A sliding plate in the loader's aligning head is pushed and pulled by an air cylinder that lies beside it. You are designing the link between rod and plate; two go into each machine, 40 a year.

Put the origin on the rod's axis. The rod ends in an M10 x 1.25 thread, 22 mm long, and a 5 mm lock nut must fit on it too. The plate's face is parallel to the rod and 8 mm from its axis; the plate's edge starts 19 mm to the side. M5 screws come through the plate at 29 and 42 mm from the axis. A second plate moves past 16 mm from the first one's face; where it passes the lug, its edge stays at least 55 mm from the axis. At one of the two lugs a guide block stands on the first plate, and its near side is 52 mm from the axis. Neither may be touched.

The cylinder pushes with 295 N at most and pulls with 247 N. Separate stops end the stroke.

The rod runs beside the plate's edge, so the lug is a round boss on the rod with a flat tongue that reaches over the plate. The boss has a radius of 16 mm and stays 3 mm clear of the plate's edge. The tongue is 14 mm thick, 2 mm less than the gap between the plates. It ends 49 mm from the axis, 3 mm short of the guide block and 6 mm short of the plate that moves past.

The push acts 29 mm from the nearer screw. Across the tongue, less its 5 mm hole, 295 N x 29 mm gives about 20 MPa. Aluminium 6061-T6 carries that many times over, and it mills quickly from bar in such small numbers.

The lug is 14 mm thick along the rod. That gives the M10 x 1.25 thread 14 mm of grip and leaves 8 mm of the rod's thread for the lock nut. The tongue is tapped M5 right through, so the screws need no nuts. Fillets of 3.5 mm ease the corners between boss and tongue.

CAD program (FreeCAD, mm):

```python
"""Rod lug."""

import math

import FreeCAD as App
import Part
from FreeCAD import Vector

BLOCK15 = (32, 59, 16, (25, 25), 3, 4)
STAGE_GAP = BLOCK15[2]
MOUNT_T = 14
MOUNT_R = 16
MOUNT_REACH = 49
MOUNT_TONGUE = 14
MOUNT_SCREWS = (29, 42)
ROD_D = 10
ROOT_R = 3.5


def root_arc(y, side):
    """The fillet between the tongue's edge at y and the boss: its tongue end, middle and boss end."""
    cy = y + side * ROOT_R
    center = Vector(-math.sqrt((MOUNT_R + ROOT_R) ** 2 - cy ** 2), cy, 0)
    on_tongue = Vector(center.x, y, 0)
    on_boss = center * (MOUNT_R / (MOUNT_R + ROOT_R))
    toward_middle = (on_tongue + on_boss) * 0.5 - center
    middle = center + toward_middle * (ROOT_R / toward_middle.Length)
    return on_tongue, middle, on_boss


def mount_blank():
    """A boss about z with a tongue toward -x, whose seat lies at y = half the gap between two plates."""
    seat = STAGE_GAP / 2
    low = seat - MOUNT_TONGUE
    low_tongue, low_middle, low_boss = root_arc(low, -1)
    top_tongue, top_middle, top_boss = root_arc(seat, 1)
    low_end = Vector(-MOUNT_REACH, low, 0)
    top_end = Vector(-MOUNT_REACH, seat, 0)
    side = Part.Wire([
        Part.LineSegment(low_end, low_tongue).toShape(),
        Part.Arc(low_tongue, low_middle, low_boss).toShape(),
        Part.Arc(low_boss, Vector(MOUNT_R, 0, 0), top_boss).toShape(),
        Part.Arc(top_boss, top_middle, top_tongue).toShape(),
        Part.LineSegment(top_tongue, top_end).toShape(),
        Part.LineSegment(top_end, low_end).toShape(),
    ])
    blank = Part.Face(side).extrude(Vector(0, 0, MOUNT_T))
    return blank, [Vector(-x, seat, MOUNT_T / 2) for x in MOUNT_SCREWS]


lug, screws = mount_blank()
lug = lug.cut(Part.makeCylinder(ROD_D / 2, MOUNT_T))  # M10 x 1.25
for point in screws:
    lug = lug.cut(Part.makeCylinder(5 / 2, MOUNT_TONGUE, point, Vector(0, -1, 0)))

result = lug
Part.show(result)
```
